Four of these hold an engine to the head plate of a stand, so we need 12,000 a year. Datum: the clamp bolt's axis, at the face that lies on the plate.

The clamp bolt is M14 with 28 mm washers, and the arm swings about it before it is tightened. Bolt, plate and nut leave up to 37 mm for the arm's depth away from the plate. A tube, 20 mm outside, 13 mm bore and 35 mm long, is welded on the arm's front face 100 mm from the bolt. Engine bolts up to M12 pass through arm and tube into the block.

At the rated load the tube is pulled away from the plate, or pushed towards it, with 5.1 kN. It also bears 2.2 kN of weight, which acts across an arm that stands level. Both loads act at the tube's front end. Proof load is 1.5 times that. Finish: painted, oil resistant.

Bending at the clamp bolt decides the section, because the hole takes the middle out of the bar. The pull gives 5.1 kN × 100 mm = 512 N m there.

I set a 25 × 35 mm S690QL bar on edge, which uses nearly all the depth allowed. Beside a 15 mm hole it has 10 × 35² / 6 = 2,040 mm³ left, so the pull gives 251 MPa. A 25 mm square bar would see 491. Weight across a level arm adds about 78, which makes 329, still under the 345 at which S355 yields in this thickness. On an upper arm that points straight up, the weight hangs 52.5 mm ahead of the bar's middle. That adds 2.23 kN × 52.5 mm = 117 N m, or 57 MPa, and 6 more in plain compression. An arm at 45°, up and out, gets a share of each: 251 + 0.71 × (78 + 57 + 6) = 351, so a bar of S355 would be 6 MPa over its yield at the rated load. At proof load that becomes 527, which is 182 over, and the edges of the hole would yield. That is why the steel is S690QL: it yields at 690 MPa, and holds the proof load with 163 to spare.

The bar runs 20 mm behind the bolt, so the washer is supported lengthwise, and 15 mm past the 13 mm hole, which leaves 5 mm beyond the tube for its weld. For that weld the bar is preheated to about 100 °C and the wire is a low-hydrogen one, as S690QL can crack beside a weld that cools too fast. It is sawn to 135 mm from 35 mm strips of 25 mm S690QL plate and drilled twice in a jig. The model below is of the bar alone; the tube is a piece of its own, welded on afterwards.

The part in CadQuery (millimetres):

```python
"""Arm, of S690QL. The origin is on the clamp bolt, in the face that lies on the head plate."""

import cadquery as cq

ARM_W, ARM_H, ARM_R = 25, 35, 1
SLOT_W = 15
ARM_REACH, ARM_HEEL, ARM_TOE = 100, 20, 15
SPACER_BORE = 13

result = (
    cq.Workplane("XY", origin=(0, -(ARM_REACH + ARM_TOE), 0))
    .box(ARM_W, ARM_HEEL + ARM_REACH + ARM_TOE, ARM_H, centered=(True, False, False))
    .edges("|Y")
    .fillet(ARM_R)
    .faces(">Z")
    .workplane(origin=(0, 0, 0))
    .hole(SLOT_W)
    .pushPoints([(0, -ARM_REACH)])
    .hole(SPACER_BORE)
)
```
